Upper shell of a toy robot's controller. Room 80 × 60 × 20 mm; datum its centre, underside z = 0.

Board: 75 × 55 mm, top at z = 10, screwed from below at (±34, ±24) with 2.2 mm tapping screws, 6.5 mm into this part.

Pin headers, 2.54 mm pitch, 2.5 mm high, pins to z = 18.5 (plugs × ways):
- 1 × 2 at (-30, 5), (-16, 5)
- 4 × 3 at (-1, 5), (15, 5), (-1, -13)
- 2 × 3 at (-30, -13), (-16, -13)
- battery at (33, -15)

Plugs are 2.44 mm thick and 2.54 mm long per way, with a 1 × 1 mm key toward -y. The battery's is 5 × 6.4 mm, with a 3 mm key toward +y, and must fit nowhere else.

Keys: four, 4.8 mm square, 6.3 mm from (26, 16). Reset: (34.8, 2.4). Lamps: (27.5, 1.5), (21, -12), (21, -17.5), (10.5, -17.5). Micro-USB: right end, y = -4, z = 11.3, grip 10.6 × 8.5 mm.

20,000 a year.

Children plug in by feel, so each port is a well that guides the plug and hides the pins, whose tips stay 1.45 mm below the top. The wells reach down to z = 12.7, 0.2 mm above the headers.

A groove at the -y end of every well but the battery's takes the plugs' keys, so a plug turned round won't enter. The battery's well is 5.8 × 7.2 mm, with a 3.5 mm groove at the other end.

The shell is an ABS moulding with 2 mm walls, parted at its rim. The cavity forms the wells. Only the USB opening needs a slide: a recess 11.2 × 9 mm for the plug's grip, 1 mm deep, and a slot of 8.4 × 3.4 mm for its metal shell.

Four bosses 4.8 mm across end on the board and clamp it. Their 1.75 mm holes are 7.55 mm deep, so the screws don't bottom. Keys have 0.2 mm all round; the reset's 2.4 mm hole is too small for a finger.

The model, in CadQuery:

```python
"""Controller top."""

import cadquery as cq

SIDES = (-1, 1)
DRAFT = 0.6
CELL = 10
MODULE = 2 * CELL
GAP = 0.05  # each face lies this far inside the room
EDGE_R = 0.5
BOX_PILOT = 1.75
AIR = 0.4
BOX_L = 80 - 2 * GAP
BOX_WALL = 2
BOX_R = 0.8
BOX_TOP = MODULE - GAP
CEILING = BOX_TOP - BOX_WALL
BOSS_D = 4.8
INNER_T = 1.1
CONTROLLER_W = 60 - 2 * GAP
MAIN_BOARD_T = 1.6
MAIN_BOARD_Z = 8.4
MAIN_TOP = MAIN_BOARD_Z + MAIN_BOARD_T
MAIN_SCREWS = [(x * 34, y * 24) for x in SIDES for y in SIDES]
PITCH = 2.54
HEADER_H = 2.5
PORTS = {"motor 1": (-30, 5, 1, 2), "motor 2": (-16, 5, 1, 2), "outputs 1": (-1, 5, 4, 3), "outputs 2": (15, 5, 4, 3),
         "inputs 1": (-30, -13, 2, 3), "outputs 3": (-16, -13, 2, 3), "inputs 2": (-1, -13, 4, 3), "battery": (33, -15, 1, 2)}  # x, y, plugs, ways
WELL_ROOM = (1.6, 0.8)
KEY_W = 1
KEY_L = 1
BATTERY_PLUG, BATTERY_KEY = (5, 6.4), 3  # too long for a motor port; too thick to stand between the pins or at the wall of any other
RESET_AT, RESET_D = (34.8, 2.4), 2.4
LAMPS, LAMP_D = [(27.5, 1.5), (21, -12), (21, -17.5), (10.5, -17.5)], 1.5
KEYS_AT = (26, 16)
KEY_PITCH = 6.3
KEY = 4.8
KEY_PLAY = 0.2
KEYS = [(KEYS_AT[0] + x * KEY_PITCH, KEYS_AT[1] + y * KEY_PITCH) for x, y in ((1, 0), (0, 1), (-1, 0), (0, -1))]
USB_Y, USB_WINDOW, USB_SLOT, USB_Z = -4, (11.2, 9), (8.4, 3.4), MAIN_TOP + 1.3  # USB micro-B plug: a recess for its largest grip, 10.6 x 8.5, and a slot for its shell


def level(z, x=0, y=0):
    return cq.Workplane("XY", origin=(x, y, z))


def shell(length, width, bottom, top, wall, radius):
    """A drafted cup, open downward, with rounded edges."""
    outside = level(bottom).rect(length, width).extrude(top - bottom, taper=DRAFT).edges("not <Z").fillet(radius)
    inside = level(bottom).rect(length - 2 * wall, width - 2 * wall).extrude(top - bottom - wall, taper=DRAFT)
    return outside.cut(inside)


def well_size(name):
    """A port's opening at the top; a motor's is as wide as one for two plugs."""
    _, _, plugs, ways = PORTS[name]
    if name == "battery":
        return tuple(size + WELL_ROOM[1] for size in BATTERY_PLUG)
    return max(plugs, 2) * PITCH + WELL_ROOM[0], ways * PITCH + WELL_ROOM[1]


WELL_Z = MAIN_TOP + HEADER_H + 0.2


def key_of(name):
    """The end in y at which a port's plugs have their key, and its width."""
    return (1, BATTERY_KEY) if name == "battery" else (-1, KEY_W)


def well(name):
    """The opening, with a groove for each plug's key."""
    (x, y, plugs, _), (length, width), (end, key) = PORTS[name], well_size(name), key_of(name)
    return (
        level(BOX_TOP, x, y)
        .rect(length, width)
        .extrude(WELL_Z - BOX_TOP, taper=DRAFT)
        .center(0, end * width / 2)
        .rarray(PITCH, PITCH, plugs, 1)
        .rect(key + 0.5, 2 * KEY_L)
        .extrude(WELL_Z - BOX_TOP, taper=DRAFT)
    )


def well_block(name):
    """The walls around a port's opening, still solid."""
    (x, y, _, _), (length, width) = PORTS[name], well_size(name)
    outline = cq.Sketch().rect(length + 2 * INNER_T, width + KEY_L + 2 * INNER_T).vertices().fillet(1)
    return (
        level(CEILING, x, y + key_of(name)[0] * KEY_L / 2)
        .placeSketch(outline)
        .extrude(WELL_Z - CEILING, taper=DRAFT)
    )


top = shell(BOX_L, CONTROLLER_W, GAP, BOX_TOP, BOX_WALL, BOX_R)
for name in PORTS:
    top = top.union(well_block(name)).cut(well(name))

bosses = level(CEILING).pushPoints(MAIN_SCREWS).circle(BOSS_D / 2).extrude(MAIN_TOP - CEILING, taper=DRAFT)
pilots = level(MAIN_TOP).pushPoints(MAIN_SCREWS).circle(BOX_PILOT / 2).extrude(CEILING - MAIN_TOP - 0.4)
top = top.union(bosses).cut(pilots)

lamps = level(BOX_TOP).pushPoints(LAMPS).circle(LAMP_D / 2).extrude(-BOX_WALL)
reset = level(BOX_TOP).pushPoints([RESET_AT]).circle(RESET_D / 2).extrude(-BOX_WALL)
keys = (
    level(BOX_TOP)
    .pushPoints(KEYS)
    .rect(KEY + 2 * KEY_PLAY, KEY + 2 * KEY_PLAY)
    .extrude(-BOX_WALL)
    .edges("|Z")
    .fillet(EDGE_R + KEY_PLAY)
)
top = top.cut(lamps).cut(reset).cut(keys)

for size, depth in ((USB_WINDOW, INNER_T), (USB_SLOT, BOX_WALL + AIR)):
    opening = (
        cq.Workplane("YZ", origin=(BOX_L / 2, USB_Y, USB_Z))
        .rect(*size)
        .extrude(-depth)
        .edges("|X")
        .fillet(1.5)
    )
    top = top.cut(opening)

result = top
```
